The arm's teaching pendant hangs by its own hook over a short rail on the robot's deck, and swings when the robot drives. Please design a rest that steadies it.

The rail is a 45 mm square aluminium profile, lying level. Its rear face has an 8.2 mm T-slot along the middle, for M6 nuts. Take the datum on that face, at the slot's middle and in line with the pendant. The rail runs on for 52 mm to one side and 80 mm to the other.

The pendant's back is round, 80 mm across, with its axis upright and 53 mm out from the face. It weighs about 1 kg, and must lift away freely to the rear and upward. Allow 50 N sideways for a careless hand. Indoors, dry; 20 a year.

Since the hook carries the weight, this piece only has to stop sideways swing. A block with a round seat does that: radius 41 mm, so 1 mm of play round the back, and less than half a circle, so the pendant comes straight out.

The block is 91 mm wide, 44 deep and 30 high, which leaves two horns beside the seat. With 50 N at a horn's tip the stress is about 1 MPa. A step 3 mm wide and 4 deep runs round the seat's upper edge.

Two M6 screws, 40 mm apart, go into nuts in the slot. Their 13 mm recesses open into the seat, so a key reaches them through the seat and the heads lie out of the pendant's way, on 5 mm of material.

At 20 a year a mould can't pay. Powder printing in PA12 makes seat and recesses without supports, and the dyed surface doesn't scratch the pendant.

The part in FreeCAD (millimetres):

```python
"""Pendant cradle."""

import FreeCAD as App
import Part
from FreeCAD import Vector
from math import sqrt

CLEAR = {3: 3.4, 4: 4.5, 5: 5.5, 6: 6.6, 8: 9, 10: 11}  # ISO 273 medium
X = Vector(1, 0, 0)

WASHERS = {6: (6.4, 12), 8: (8.4, 16)}
LUG_T = 5  # material left under each screw's head
CRADLE = (44, 91, 30, 41)

long, wide, high, seat = CRADLE
axis_x = -(seat + 12)
tip_y = sqrt(seat**2 - (-long - axis_x) ** 2)
z = -high / 2

outline = Part.makePolygon([
    Vector(-long, tip_y, z),
    Vector(-long, wide / 2, z),
    Vector(0, wide / 2, z),
    Vector(0, -wide / 2, z),
    Vector(-long, -wide / 2, z),
    Vector(-long, -tip_y, z),
])
arc = Part.Arc(
    Vector(-long, -tip_y, z),
    Vector(axis_x + seat, 0, z),
    Vector(-long, tip_y, z),
).toShape()
plan = Part.Face(Part.Wire(outline.Edges + [arc]))
cradle = plan.extrude(Vector(0, 0, high))
cradle = cradle.makeFillet(2, [e for e in cradle.Edges if e.BoundBox.ZLength > high / 2])

cutters = [Part.makeCylinder(seat + 3, 8, Vector(axis_x, 0, high / 2 - 4))]
for y in (-20, 20):
    cutters.append(Part.makeCylinder(CLEAR[6] / 2, LUG_T, Vector(0, y, 0), -X))
    cutters.append(Part.makeCylinder((WASHERS[6][1] + 1) / 2, long, Vector(-LUG_T, y, 0), -X))
for cutter in cutters:
    cradle = cradle.cut(cutter)

result = cradle.removeSplitter()
Part.show(result)
```
